- Needed: 400 a year, two for each four-rotor aircraft.
- Job: ties a front arm to a rear arm along one side, so that the arms stay at right angles.
- Datum: the middle of the brace. It lies on the arms' flat top faces, which are level with each other. Each arm is 30 mm wide and crosses at 45°; the two converge towards the aircraft's centre.
- Fixing points: one M3 screw on each arm's centre line, at 160 mm either side of the datum.
- Load: a rotor's reaction of 0.9 N m turns an arm about its root. At a lever of 160 mm that is 6 N along the brace, push or pull.
- Propeller blades sweep overhead; stay within 20 mm above the arms.
- Outdoors, in the propellers' downwash.

The pull is trivial, so buckling under the push sets the thickness. A 30 × 1.5 mm aluminium strip with 320 mm between its screws buckles at π² × 71,000 × 8.44 / 320² = 58 N, against 6 N. A 1 mm strip would still hold 17 N; I keep the rest for handling, because people will pick the aircraft up here.

It is a flat piece of 7075-T6, drilled and routed in one go, with a 3.4 mm hole for each screw. It is then anodised, because bare 7075 corrodes outdoors. The ends are cut at 45° along the arms' outer edges, so the strip covers the full width of each arm and no corner sticks out beyond it. The corners are rounded by 0.8 mm.

The part in OpenSCAD (millimetres):

```openscad
// Brace.

$fn = 96;

M3_HOLE = 3.4;
ARM_W = 30;
BRACE_X = 160;
BRACE_W = 30;
SKIN_T = 1.5;  // thickness of the brace
CORNER_R = 0.8;
eps = 0.01;

half = BRACE_W / 2;
end = BRACE_X + ARM_W / sqrt(2);

module plan() {  // its ends follow the outer edges of the two arms
    offset(r = CORNER_R) offset(delta = -CORNER_R)
        polygon([[-half, half - end], [half, -half - end], [half, half + end], [-half, end - half]]);
}

module brace() {
    difference() {
        linear_extrude(height = SKIN_T) plan();
        for (y = [-BRACE_X, BRACE_X])
            translate([0, y, -eps]) cylinder(h = SKIN_T + 2 * eps, d = M3_HOLE);
    }
}

brace();
```
